- Needed: 450 a year, for the free wheels of a welding turning roll.
- The axle stands still, carries one wheel on two bearings, and is lowered with it into a welded fork.
- Datum: the wheel's middle. Two 6208 bearings (40 mm bore) lie from 25 to 43 mm on each side, with a loose 10 mm spacer ring outside each.
- The wheel must be located on the axle itself, with 0.5 mm of total float, because the fork's width may vary by 2 mm.
- Fork: open-topped seats of 40.1 mm, from 61 to 81 mm on each side; beyond them upright plates, 162 mm apart, each with a 13.5 mm hole on the axis.
- The axle must not turn, shift or lift out.
- Load: 16.0 kN at the wheel, shared by the two bearings.

Each bearing puts 8.0 kN on the axle, 37 mm inside the middle of its seat. On a 40 mm shaft that is 8,000 × 37 / 6,283 = 47 MPa, light work for C45. The axle is turned, then ground to 39.98 mm (g6), so that the bearings slide on. A sliding fit is right because the load stands still on the inner rings.

Two grooves, 37.5 mm in diameter and 1.85 mm wide, take circlips outside the spacers. Their inner walls lie 53.15 mm from the middle, 0.15 mm beyond the spacers. The wheel pushes a circlip against its groove's outer wall, at 55.0 mm, and the circlip is 1.75 mm thick. The float is therefore 0.25 mm a side, the 0.5 mm in all that is needed. With the inner walls 0.25 mm beyond the spacers, the circlip's play in its groove would add to that: 0.35 mm a side, 0.7 mm in all, which is 0.2 mm too much. The wheel is thus located before it meets the fork.

At 158 mm the axle is 4 mm shorter than the fork's nominal gap. It still drops in when the plates stand 2 mm closer, and shims fill the rest. An M12 thread, 28 mm deep in each end, takes a screw through the plate.

The model, in CadQuery:

```python
"""Idler axle."""

import cadquery as cq

PLATE_GAP = 162
WHEEL_BEARING_WIDTH = 18  # 6208-2RS C3
BEARING_IN = 25
BEARING_OUT = BEARING_IN + WHEEL_BEARING_WIDTH
AXLE_D, AXLE_TAP, AXLE_TAP_DEPTH = 39.98, 12, 28  # 40 g6
SHIM = (28, 40, 2)  # DIN 988, one pack at each end of the axle, picked from 1 to 3 mm to fill the gap
IDLER_AXLE_LENGTH = PLATE_GAP - 2 * SHIM[2]
END_FLOAT = 0.5
IDLER_SPACER = 10
AXLE_CLIP_D = 37.5
AXLE_CLIP_T = 1.75
AXLE_CLIP_GROOVE = 1.85
# The circlips bear on the grooves' outer walls
AXLE_CLIP_AT = BEARING_OUT + IDLER_SPACER + END_FLOAT / 2 + AXLE_CLIP_T - AXLE_CLIP_GROOVE  # the grooves' inner walls, from the wheel's middle

# circlip grooves
grooves = (
    cq.Workplane("XZ")
    .pushPoints([(AXLE_CLIP_D / 2, AXLE_CLIP_AT), (AXLE_CLIP_D / 2, -AXLE_CLIP_AT - AXLE_CLIP_GROOVE)])
    .rect(AXLE_D - AXLE_CLIP_D, AXLE_CLIP_GROOVE, centered=False)
    .revolve(360, (0, 0, 0), (0, 1, 0))
)

axle = (
    cq.Workplane("XY")
    .cylinder(IDLER_AXLE_LENGTH, AXLE_D / 2)
    .edges("%CIRCLE")
    .chamfer(1)
    .cut(grooves)
    .faces(">Z")
    .workplane()
    .hole(AXLE_TAP, AXLE_TAP_DEPTH)
    .faces("<Z")
    .workplane()
    .hole(AXLE_TAP, AXLE_TAP_DEPTH)
)

result = axle
```
